An umbilical enters a sewer robot from behind, and a clamp takes its pull off the fittings inside. Two brackets, one at each side, hold that clamp. Please design the bracket.

Measure y rearward from the outer face of the chassis' rear wall, and z up from the ground line. The wall is 4 mm sheet; its flat face begins at z 389, above a bend. A 6 mm deck, 40 mm deep, leaves the wall with its underside at z 530.

The clamp's lower half has a flat ear on each side, 60 mm long, from y 160 to 220, with its underside at z 447. The ears are steel, and are welded down onto the brackets. The brackets' centre planes are 60 mm to each side of the umbilical. The clamp's round body is 97 mm across and a tube on the wall 102 mm; both lie between the brackets.

A snagged umbilical pulls with 3 kN, rearward or downward, shared by both brackets. Wet, gritty surroundings; 120 a year.

The pull must not hang on the thin wall alone. The bracket is therefore an L on its side: an arm out to the clamp, and a post that rises along the wall to the deck, welded to both.

It is cut from 8 mm S355. Its inner face is then 56 mm from the umbilical's axis, 5 mm clear of the tube and more of the clamp. The weld on the wall runs from z 389, where the flat face begins, to z 530.

A downward pull is the worst case for bending. Each bracket takes 1.5 kN at the clamp's middle, 138 mm beyond the post. The arm is 51 mm high there: 207 N m over 3,500 mm³ is 59 MPa. A 20 mm radius fills the corner. The arm tapers to 30 mm at its end, and its flat top carries the full 60 mm of the ear.

The part in CadQuery (millimetres):

```python
"""Grip bracket. Two of these hold the umbilical's clamp off the rear wall, between floor and rack deck.

Drawn flat: x runs rearward, with the wall's outer face at x = 320, and y is the height above the ground line.
"""

import cadquery as cq

PAN_T = 4
PAN_R = 5
PAN_Z = 380
PAN_REAR = 320
GRIP_Y, GRIP_Z, GRIP_X, GRIP_T = 510, 465, 60, 8  # the umbilical's clamp and its brackets
RACK_TOP = 530
RACK_DECK = 40
UMBILICAL_D, UMBILICAL_SQUEEZE, CUFF_T = 78, 3, 4  # five hoses and the lead fill the sleeve
UMBILICAL_CLAMP = (UMBILICAL_D - UMBILICAL_SQUEEZE + 2 * CUFF_T, 7, 60, 10, 2 * GRIP_X, 16, 4, 12)

_, _, width, _, _, ear, gap, _ = UMBILICAL_CLAMP
seat, end, post = GRIP_Z - gap / 2 - ear, GRIP_Y + width / 2, PAN_REAR + RACK_DECK

result = (
    cq.Workplane("XY")
    .polyline([
        (PAN_REAR, PAN_Z + PAN_R + PAN_T),
        (end, seat - 30),
        (end, seat),
        (post + 12, seat),
        (post - 4, RACK_TOP),
        (PAN_REAR, RACK_TOP),
    ])
    .close()
    .extrude(GRIP_T / 2, both=True)
    .edges(cq.selectors.NearestToPointSelector((end, seat - 30, 0)))
    .fillet(8)
    .edges(cq.selectors.NearestToPointSelector((post + 12, seat, 0)))
    .fillet(20)
)
```
